- Outlet of a high-vacuum pump: it takes the exhaust from the pump's base to the hose of a 15 L/s backing pump.
- Lengths are from the face that meets the base. There the port is 32 mm across, in a flat 60 across that is sunk 7 into the base's rim.
- Free end: KF40 clamp flange, 55 outside, rim 3, back sloping at 15°, recess 41.2 across and 2.5 deep.
- The controller's side stands 12 beyond the base face, and its top is 33 below the port's axis. The hose clamp must close clear of it.
- Gas: chlorine-bearing, at 60 °C or more, up to 100 Pa.
- Air pressure pushes the stub onto the base with at most 0.1 MPa × π × 30² = 283 N.
- Quantity: 300 a year, removable.

Chlorine-bearing exhaust and a clamp that is opened again and again call for stainless; I use 304, turned from bar and electropolished.

The stub is 28 mm long. The clamp flange's sloping back then starts 23.3 mm from the base, 11 mm beyond the controller's side, so the clamp can close. The same length leaves a neck of 18.3 mm between the two flanges. An M4 x 12 screw is 16 mm long with its head, so it can be slipped in from the side behind the clamp flange.

The bore begins at 32 mm to match the port. It can't start much wider, because the O-ring groove in the face begins at 36. Past the groove it opens to 38 for easier flow, leaving a neck wall of 2 mm. Air pressure stresses that wall by only 0.1 × 21/2 = 1 MPa.

Four screws on 50 mm sit outside the groove, in a flange 5 mm thick.

The part in build123d (millimetres):

```python
"""Foreline stub."""

from math import cos, radians, sin, tan
from build123d import *

CLEAR = {3: 3.4, 4: 4.5, 5: 5.5, 6: 6.6, 8: 9}
EDGE = 0.5
DOWN = (Align.CENTER, Align.CENTER, Align.MAX)


def polar(r, angle, *z):
    return (r * cos(radians(angle)), r * sin(radians(angle)), *z)


def circle(r, count, start=0):
    return [polar(r, start + 360 * k / count) for k in range(count)]


def ring(inner, outer, height):
    return [(inner, 0), (outer, 0), (outer, height), (inner, height)]


def lifted(points, z):
    return [(r, h + z) for r, h in points]


STUB_SEAL = (36, 2)
PORT_D = 32
STUB_L, STUB_R, STUB_T, STUB_TUBE, KF_R, KF_RIM, KF_RECESS = 28, 29.5, 5, 21, 27.5, 3, 20.6
STUB = [(PORT_D / 2, 0), (STUB_R, 0), (STUB_R, STUB_T), (STUB_TUBE, STUB_T), (STUB_TUBE, STUB_L - KF_RIM - (KF_R - STUB_TUBE) * tan(radians(15))),
        (KF_R, STUB_L - KF_RIM), (KF_R, STUB_L), (KF_RECESS, STUB_L), (KF_RECESS, STUB_L - 2.5), (19, STUB_L - 2.5), (19, 9), (PORT_D / 2, 6)]
STUB_SCREWS = circle(25, 4, 45)


def half_section(points, edge=EDGE):
    """A turned section, counter-clockwise in (r, z), with its square outer corners broken."""
    corners = [b for a, b, c in zip(points[-1:] + points, points, points[1:] + points[:1])
               if b[0] > 0 and (Vector(b) - Vector(a)).normalized().cross((Vector(c) - Vector(b)).normalized()).Z > 0.999]
    with BuildSketch(mode=Mode.PRIVATE) as sketch:
        Polygon(*points, align=None)
        if edge:
            chamfer([v for v in sketch.vertices() if any((Vector(v) - Vector(c)).length < 1e-4 for c in corners)], edge)
    return sketch.face()


def turned(points, edge=EDGE, mode=Mode.ADD):
    revolve(Plane.XZ * half_section(points, edge), Axis.Z, mode=mode)


def seal_groove(seal, z, way=-1):
    bore, cord = seal
    return lifted(ring(bore / 2, bore / 2 + 1.4 * cord, 0.75 * cord), z + min(0, way * 0.75 * cord))


def at(points, z=0, turn=Rot()):
    return [Pos(x, y, z) * turn for x, y in points]


def drilled(places, d, depth):
    with Locations(*places):
        Cylinder(d / 2, depth, align=DOWN, mode=Mode.SUBTRACT)


with BuildPart() as part:
    turned(STUB, 0.3)
    turned(seal_groove(STUB_SEAL, 0, 1), 0, Mode.SUBTRACT)
    drilled(at(STUB_SCREWS, STUB_T), CLEAR[4], STUB_T)

result = part.part
```
